- One shaft for the motor and three impellers of an immersion coolant pump; 6,000 a year.
- Heights from the tank lid's top face, vertical axis:
  - M8 lock nut (5 N·m above its own drag) and washer under a hub that starts at -201.5
  - from there to -56: hub, impellers and a stop washer with 12.1 mm holes, flats 8.6 mm apart, and sleeves with round bores of 12.05 and 12.1 mm
  - mechanical seal for 14 mm from -56; lip seal for 14 mm at 0 to +7
  - 6203 bearing +22 to +34, circlip below it
  - rotor, 20 mm bore, +72 to +157, shrunk on
  - 6202 bearing from +197
  - fan, pressed on, 11.91 mm bore with a flat 5 mm from the axis, +219 to +229, circlip above it
- Room: -223 to +244.
- Load: 2.05 N·m at a nominal 3,500 rpm; 480 N down, taken by the 6203. A wet bearing steadies the lower end.
- Lower half in emulsion, 60 °C.

Every part has to slide on from one end or the other, so the shaft is thickest in the middle and steps down both ways. It is turned from 22 mm stainless 304 bar, which resists the emulsion. Flats are milled and seats ground, between centre holes in both ends.

The 22 mm collar reaches from +34 to +72 mm. It rests on the 6203's inner ring, which takes the 480 N, and stops the rotor above. The rotor's seat is 20.04 mm, for 0.04 mm of interference.

Below, the shaft is 12 mm with flats 8.5 mm apart. Torsion is small: 16 × 2,050 / (π × 8.5³) = 17 MPa at most. The seals sit on a 14 mm step with a 2 mm long ramp, so they pass the flats' edges without being cut. The flats end at this step and form the shoulder for the stop washer.

The 12 mm part starts 2.5 mm inside the hub, so the nut clamps the hub and not the shaft. The nut pulls with about 5,000 / (0.2 × 8) = 3.1 kN, 97 MPa in the 6.4 mm thread relief.

The part in FreeCAD (millimetres):

```python
"""Shaft, upright. Its z counts from 225 mm below the tank lid's top face, which is at MOUNT_Z."""

from math import radians, tan

import FreeCAD as App
import Part
from FreeCAD import Vector

MOUNT_Z = 225
TIP_Z, HUB_Z, STOP_Z, CORE_Z, CORE_L, SHIELD_Z, FAN_Z = 10, 23.5, 169, 297, 85, 422, 444
TIGHT = 0.04
BEARING_FLOOR = 22
SHAFT_D, FLATS, COLLAR_D, ROTOR_SEAT_D, FAN_SEAT_D, FAN_FLAT, FAN_HUB_H = 12, 8.5, 22, 20, 12, 5, 10
SEAL_D, RAMP = 14, (0.8, 2)  # the seals pass clear of the flats, and climb a ramp to their seat
LOWER, UPPER = (17, 24.4, 40, 12), (15, 21.4, 35, 11)  # 6203 and 6202: bore, inner ring, outside, width
BEARING_CLIP, FAN_CLIP, CLIP_W = (16.2, 2.3, 3.8), (11.5, 1.8, 3.3), 1.1  # DIN 471 17 and 12: groove, ring, lug
BEARING_Z = MOUNT_Z + BEARING_FLOOR
FLATS_Z, RELIEF_Z, RELIEF_D, CENTRE_HOLE, FAN_CLIP_Z = HUB_Z + 2.5, HUB_Z, 6.4, 2.6, FAN_Z + FAN_HUB_H + 0.1
SHAFT_TOP = FAN_Z + FAN_HUB_H + 4
SHAFT_STEPS = [(8, TIP_Z), (SHAFT_D, FLATS_Z), (SEAL_D, STOP_Z), (LOWER[0] + 0.01, BEARING_Z - 5), (COLLAR_D, BEARING_Z + LOWER[3]),
               (ROTOR_SEAT_D + TIGHT, CORE_Z), (19, CORE_Z + CORE_L + 2), (UPPER[0] + 0.01, SHIELD_Z), (FAN_SEAT_D, FAN_Z)]  # diameter, from height
SHAFT_ENDS = [z for _, z in SHAFT_STEPS[1:]] + [SHAFT_TOP]


def make_ring(inside, outside, height, z):
    base = Vector(0, 0, z)
    return Part.makeCylinder(outside / 2, height, base).cut(Part.makeCylinder(inside / 2, height, base))


points = [(0, TIP_Z)]
for (d, z0), z1 in zip(SHAFT_STEPS, SHAFT_ENDS):
    low = RAMP if z1 < CORE_Z else (0, 0)  # lead-in toward the nearer end
    high = 0.5 if z1 > CORE_Z else 0
    points += [(d / 2 - low[0], z0), (d / 2, z0 + low[1]), (d / 2, z1 - high), (d / 2 - high * 0.6, z1)]
points.append((0, SHAFT_TOP))
corners = [Vector(x, 0, z) for x, z in dict.fromkeys(points)]
profile = Part.Face(Part.makePolygon(corners + corners[:1]))
shaft = profile.revolve(Vector(0, 0, 0), Vector(0, 0, 1), 360)

cuts = [make_ring(RELIEF_D, SHAFT_D, FLATS_Z - RELIEF_Z, RELIEF_Z)]
for clip, z in ((BEARING_CLIP, BEARING_Z - CLIP_W), (FAN_CLIP, FAN_CLIP_Z)):
    cuts.append(make_ring(clip[0], COLLAR_D, CLIP_W, z))
for y in (FLATS / 2, -FLATS / 2 - 2):
    cuts.append(Part.makeBox(SHAFT_D, 2, STOP_Z - FLATS_Z, Vector(-SHAFT_D / 2, y, FLATS_Z)))
cuts.append(Part.makeBox(FAN_SEAT_D, 2, SHAFT_TOP - FAN_Z, Vector(-FAN_SEAT_D / 2, FAN_FLAT, FAN_Z)))
for z, direction in ((TIP_Z, 1), (SHAFT_TOP, -1)):  # centre holes
    cuts.append(Part.makeCone(CENTRE_HOLE * tan(radians(30)), 0, CENTRE_HOLE, Vector(0, 0, z), Vector(0, 0, direction)))
for tool in cuts:
    shaft = shaft.cut(tool)

result = shaft.removeSplitter()
Part.show(result)
```
